- See-through fixed window in the rear guard of an assembly machine; keeps hands out.
- Datum: lower corner of the opening beside the guard's corner post.
- Opening 315 mm wide, 430 mm high, framed by aluminium profiles. Each has a slot 12.2 mm deep facing the opening, 8.2 mm wide between its 4.3 mm lips and up to 20 mm wide behind them.
- A 13 mm bolt head lies in the lower slot, 90 mm from the datum, and ends 4.2 mm below the slot's mouth.
- Goes in from above, before the top profile is fitted.
- The machine has two such openings, mirrored left to right.
- Indoors, up to 40 °C. 40 a year.

Clear acrylic, 8 mm thick, is held by the slots alone, with no screws to start cracks.

Acrylic sheet of this thickness can come 0.4 mm over size if extruded, and 1.2 mm if cast, and would jam in an 8.2 mm slot. The edges are therefore routed to tongues 7.5 mm thick, from one face only, after the outline is laser-cut.

The tongues reach 11.7 mm into each slot, which leaves 0.5 mm at each floor. Over 453 mm, acrylic grows about 0.4 mm more than aluminium for 20 K, so the 1 mm in all is enough. The corners are left out, to stay well clear of the screws that join the profiles there: full corners would come within 1.3 mm of their heads.

A 20 mm notch in the lower tongue clears the bolt head. Turned back to front, the same piece fits the mirrored opening.

The part in build123d (millimetres):

```python
"""Window pane, about the middle of its opening: x runs toward the guard's corner post, y up.

The brief's datum, the opening's lower corner, is at x = 157.5, y = -215.
"""

import math
from build123d import *

def around(middle, width):
    return (middle - width / 2, middle + width / 2)


CUT = Mode.SUBTRACT
BASE_L = 1100
PROFILE = 40
GUARD_MID = 490
WINDOW_X = 175
GUARD_X = BASE_L - 2 * PROFILE
WINDOW_H = GUARD_MID - 1.5 * PROFILE
FIXED_T, PANE_GRIP, SILL_BOLTS = 8, 11.7, (-420, 80, 420)
PANE_REBATE = 0.5  # acrylic sheet can come too thick for the slots, so the tongues are routed to fit them
FIXED_PANE = ((GUARD_X - PROFILE) / 2 - WINDOW_X, WINDOW_H)
SKETCH_PLANE = {"x": Plane.YZ, "y": Plane.XZ, "z": Plane.XY}


def point(axis, spot, along):
    u, v = spot
    return Vector({"x": (along, u, v), "y": (u, along, v), "z": (u, v, along)}[axis])


def outline(corners):
    """A closed sketch through corners (u, v), or (u, v, radius) where they are rounded."""
    spots, stops = [Vector(*c[:2]) for c in corners], []
    for k, (corner, spot) in enumerate(zip(corners, spots)):
        radius = corner[2] if len(corner) > 2 else 0
        a, b = (spots[k - 1] - spot).normalized(), (spots[(k + 1) % len(spots)] - spot).normalized()
        if radius:
            half = math.acos(a.dot(b)) / 2
            leg, crown = radius / math.tan(half), radius / math.sin(half) - radius
            stops.append((spot + a * leg, spot + (a + b).normalized() * crown, spot + b * leg))
        else:
            stops.append((spot,))
    edges = []
    for stop, following in zip(stops, stops[1:] + stops[:1]):
        if len(stop) == 3:
            edges.append(Edge.make_three_point_arc(*stop))
        if (following[0] - stop[-1]).length > 1e-6:
            edges.append(Edge.make_line(stop[-1], following[0]))
    return Face(Wire(edges))


def extruded(sketch, span, spots=((0, 0),), axis="z", mode=Mode.ADD):
    """Extrudes a sketch at each spot, over a span (from, to) of the axis, or from 0 to a number."""
    start, end = sorted(span if isinstance(span, tuple) else (0, span))
    faces = [Pos(point(axis, spot, start)) * (SKETCH_PLANE[axis] * face) for spot in spots for face in sketch.faces()]
    extrude(faces, end - start, dir=point(axis, (0, 0), 1), mode=mode)


def pad(length, width, radius, span, spots=((0, 0),), **how):
    """A rectangle with rounded corners, extruded."""
    corners = [(u * length / 2, v * width / 2, radius) for u, v in ((-1, -1), (1, -1), (1, 1), (-1, 1))]
    extruded(outline(corners), span, spots, **how)


def fixed_pane(length, width):
    """A pane with four rebated tongues, which reach into the slots round an opening."""
    tongue = (-FIXED_T / 2, FIXED_T / 2 - PANE_REBATE)
    pad(length - 1, width - 1, 0, around(0, FIXED_T))
    pad(length + 2 * PANE_GRIP, width - 1, 0, tongue)
    pad(length - 1, width + 2 * PANE_GRIP, 0, tongue)


with BuildPart() as part:
    fixed_pane(*FIXED_PANE)
    pad(20, 2 * PANE_GRIP, 3, around(0, FIXED_T), [(SILL_BOLTS[-1] - (GUARD_X - FIXED_PANE[0]) / 2, -WINDOW_H / 2 - PANE_GRIP)], mode=CUT)

result = part.part
```
